Hollow neck of a toy dog: the head turns and nods on it, and 9 mm treats fall through it. Heights are from the floor, distances from the swivel axis.

- Chassis: 15.3 mm bore from 63.9 up. A 15 x 1.5 O-ring sits at 65.4 and must be squeezed to 1.2; ceiling at 68.3, top at 71.
- Collar: fixed, top at 73.8, hole 19.4, hub 27 across. Two slots at radius 16 stop a 4 mm wide lug at 55 degrees each way.
- Head: 5.3 mm holes at 84 in two ribs, 12.6 to 15.2 out. Rib edges 5.6 below the holes, falling 0.7 degrees toward front and back, must stop the nod at 5 degrees each way.
- Spring, 5 mm outside: starts 12.6 behind, at 110.
- Throat: tube 15.5 across, falling rearward at 20 degrees; its lower lip is 9.5 ahead, at 84.6, and its roof runs on to 5.2 behind, at 95.7. No treat may escape into the head.
- Head weight 2 N, plus a child's push.
- 200,000 a year; one slide.

The post turns and slides against ABS, so I mould it in acetal. The halves part along the axis, and the one slide draws bore and funnel from above.

The stem is 15 mm outside with a 12.4 mm bore, so a 9 mm treat drops freely and a wall of 1.3 mm remains at the foot. An 18.8 mm flange from 66.6 to 68.3 squeezes the O-ring and runs under the chassis's ceiling. A second shoulder of 18.8 mm centres the collar.

Above it a 36 mm disc spreads a sideways push onto the collar's hub, from which it stands 0.2 mm clear. Its top, at 77.1, is the stop for the head's ribs. Two lugs under it run in the collar's slots.

The funnel is 24.4 mm outside and just over 20 inside. Its front ends at 83, under the throat's lip, while its back rises to 114 as a shroud, about 5 mm behind the end of the throat's roof, so a treat can't jump past. The 5 mm trunnions are cored. A peg behind the shroud seats the spring.

The model, in CadQuery:

```python
"""Neck post. Its funnel rises as a shroud round the end of the throat, so that no treat gets loose in the head."""

import math
import cadquery as cq

NOD = 5
DRAFT = 0.7
WALL = 1.5
NOD_Z = 84
TRUNNION_D = 5
BEARING_X = 12.6
BEARING_T = 2.6
BEARING_LOW = 78.4
NECK_D, NECK_BORE, NECK_FOOT, FLANGE_D, FLANGE_Z, DISC_D = 15, 12.4, 64.1, 18.8, (66.6, 68.3), 36
FUNNEL_D, FUNNEL_WALL, FUNNEL_Z, SHROUD_LINE = 24.4, 2, 83, [(-5.2, 100), (7, 114)]
LUG_SIZE, LUG_R, NOD_SPRING_AT = (3.2, 4), 16, (12.6, 110)
COLLAR_HUB = 27
COLLAR_TOP = 73.8
NOD_SPRING = (0.35, 5, 6, 16.5, 14)  # balances the head, and is twice as stiff as the head is top-heavy
STOP_REACH = math.sqrt((DISC_D / 2) ** 2 - BEARING_X ** 2)
DISC_Z = NOD_Z - (NOD_Z - BEARING_LOW + STOP_REACH * math.sin(math.radians(NOD + DRAFT))) / math.cos(math.radians(NOD))


def turned(points):
    """Revolves a profile of (radius, height) about Z."""
    return cq.Workplane("XZ").polyline(points).close().revolve(360, (0, 0, 0), (0, 1, 0))


def neck_bore():
    mouth, top = FUNNEL_D / 2 - FUNNEL_WALL, SHROUD_LINE[1][1] + 20
    return [(0, NECK_FOOT - 1), (NECK_BORE / 2, NECK_FOOT - 1), (NECK_BORE / 2 + 0.15, DISC_Z - 0.5), (mouth - 0.1, FUNNEL_Z - 0.6), (mouth + 0.45, top), (0, top)]


neck, funnel, disc, under = NECK_D / 2, FUNNEL_D / 2, DISC_D / 2, COLLAR_TOP + 0.2
(front, _), (_, top), (seat, spring_z) = *SHROUD_LINE, NOD_SPRING_AT
shoulder, tip = BEARING_X - 0.25, BEARING_X + BEARING_T + 0.6

part = turned([(0, NECK_FOOT - 0.3), (neck, NECK_FOOT), (neck, FLANGE_Z[0] - 0.03),
               (FLANGE_D / 2, FLANGE_Z[0] + 0.03), (FLANGE_D / 2, FLANGE_Z[1] - 0.06), (neck, FLANGE_Z[1]),
               (neck, under - WALL), (FLANGE_D / 2, under - WALL + 0.06), (FLANGE_D / 2, under),  # centres the collar
               (COLLAR_HUB / 2 - 0.5, under + 0.07), (COLLAR_HUB / 2, under + 0.55), (disc, under + 0.65),  # bears on the collar's hub, and clears its rim
               (disc, DISC_Z), (neck + 1, DISC_Z + 0.25), (funnel, FUNNEL_Z - 1), (funnel, top + 1), (0, top + 1)])

base = (
    cq.Workplane("YZ")
    .polyline([(-DISC_D, NECK_FOOT - 2), (-DISC_D, FUNNEL_Z), (DISC_D, FUNNEL_Z), (DISC_D, NECK_FOOT - 2)])
    .close()
    .extrude(DISC_D, taper=DRAFT)
)
shroud = (
    cq.Workplane("YZ")
    .polyline([(front, NECK_FOOT - 2), *SHROUD_LINE, (DISC_D, top), (DISC_D, NECK_FOOT - 2)])
    .close()
    .extrude(DISC_D, taper=DRAFT)
)
part = part.intersect(base.union(shroud).mirror("YZ", union=True))

boss = cq.Workplane("YZ", origin=(neck + 1, 0, NOD_Z)).circle((TRUNNION_D + 1.5) / 2).extrude(shoulder - neck - 1, taper=DRAFT)
pin = cq.Workplane("YZ", origin=(shoulder, 0, NOD_Z)).circle(TRUNNION_D / 2).extrude(tip - shoulder, taper=DRAFT)
trunnion = boss.union(pin)
pocket = cq.Workplane("ZY", origin=(tip, 0, NOD_Z)).circle(1).extrude(tip - funnel + 0.6, taper=DRAFT)
part = part.union(trunnion).union(trunnion.mirror("YZ"))
part = part.cut(pocket).cut(pocket.mirror("YZ"))

lugs = (
    cq.Workplane("XY", origin=(0, 0, under - WALL))
    .pushPoints([(0, LUG_R), (0, -LUG_R)])
    .rect(LUG_SIZE[1], LUG_SIZE[0])
    .extrude(WALL + 1)  # runs in a slot of the collar
)
part = part.union(lugs)

spring_seat = cq.Workplane("ZX", origin=(0, funnel - 1, spring_z)).circle((NOD_SPRING[1] + 0.6) / 2).extrude(seat - funnel + 1)
spring_peg = cq.Workplane("ZX", origin=(0, seat, spring_z)).circle((NOD_SPRING[1] - 1.4) / 2).extrude(2.5, taper=5)
part = part.union(spring_seat).union(spring_peg)

result = part.cut(turned(neck_bore()))
```
